We need a support, one on each side, for the electronics plate inside a tracked carrier's welded steel hull.

Take the inner face of the hull's side wall and the plate's underside as datums. The plate is 300 long and its edge stops 29 mm from the wall. Two M6 screws come down from above, 41 mm from the wall and 112 mm either side of the plate's middle. They must be removable with no spanner below.

Plate and units weigh about 8 kg; allow 3 g for kerbs. A gearbox top lies 26 mm below the plate's underside. That gearbox is lowered in after welding, so keep within 57 mm of the wall. The air inside is damp at times. 120 a year, left and right together.

Each support carries half of 8 kg at 3 g, about 118 N. That is little, so access decides the shape.

I laser-cut and bend an angle from 4 mm S235, which welds readily to the hull and is powder coated with it. The flat leg is 52 wide. It reaches 23 mm under the plate and leaves 5 mm for the gearbox to pass. The other leg stands 30 up the wall. Turned down, it would reach 30 mm below the plate and hit the gearbox.

At the wall the load bends the leg by 118 N × 41 mm on 683 mm³, about 7 MPa.

The angle is 256 long, so both screws have metal around them. Nuts welded under their holes make the plate removable from above. The holes are 8.2 mm, because the 8 mm collar of an M6 weld nut to DIN 929 must sit in them. The usual 6.6 mm for an M6 screw would be 1.4 mm too small for the collar, and the nuts wouldn't lie flat. The holes lie symmetrically, so one piece turned round serves both sides.

The part in build123d (millimetres):

```python
"""Shelf angle.

The origin lies on the wall's inner face, at the plate's middle and 4 mm below the plate's underside. z is up, and -x leads into the hull.
"""

from build123d import *

HULL_T, HULL_BEND = 4, 5
HULL_X = 276
WALL_X = HULL_X - HULL_T
SHELF_L = 300
ANGLE_W, ANGLE_H, SHELF_SCREW = 52, 30, (231, 112)
NUT_HOLE = 8.2  # takes the 8 mm collar of an M6 weld nut, DIN 929


def rounded(points):
    """A polygon whose corners (u, v, r) are rounded."""
    with BuildSketch() as sketch:
        Polygon(*[p[:2] for p in points], align=None)
        for p in points:
            if len(p) > 2:
                fillet(sketch.vertices().sort_by_distance((*p[:2], 0))[0], p[2])
    return sketch.sketch


leg = [(0, 0, HULL_BEND + HULL_T), (0, ANGLE_H), (-HULL_T, ANGLE_H), (-HULL_T, HULL_T, HULL_BEND), (-ANGLE_W, HULL_T), (-ANGLE_W, 0)]
with BuildPart() as angle:
    extrude(Plane.XZ * rounded(leg), SHELF_L / 2 - 22, both=True)
    with Locations(*[(SHELF_SCREW[0] - WALL_X, s * SHELF_SCREW[1], HULL_T) for s in (-1, 1)]):
        Hole(NUT_HOLE / 2)

result = angle.part
```
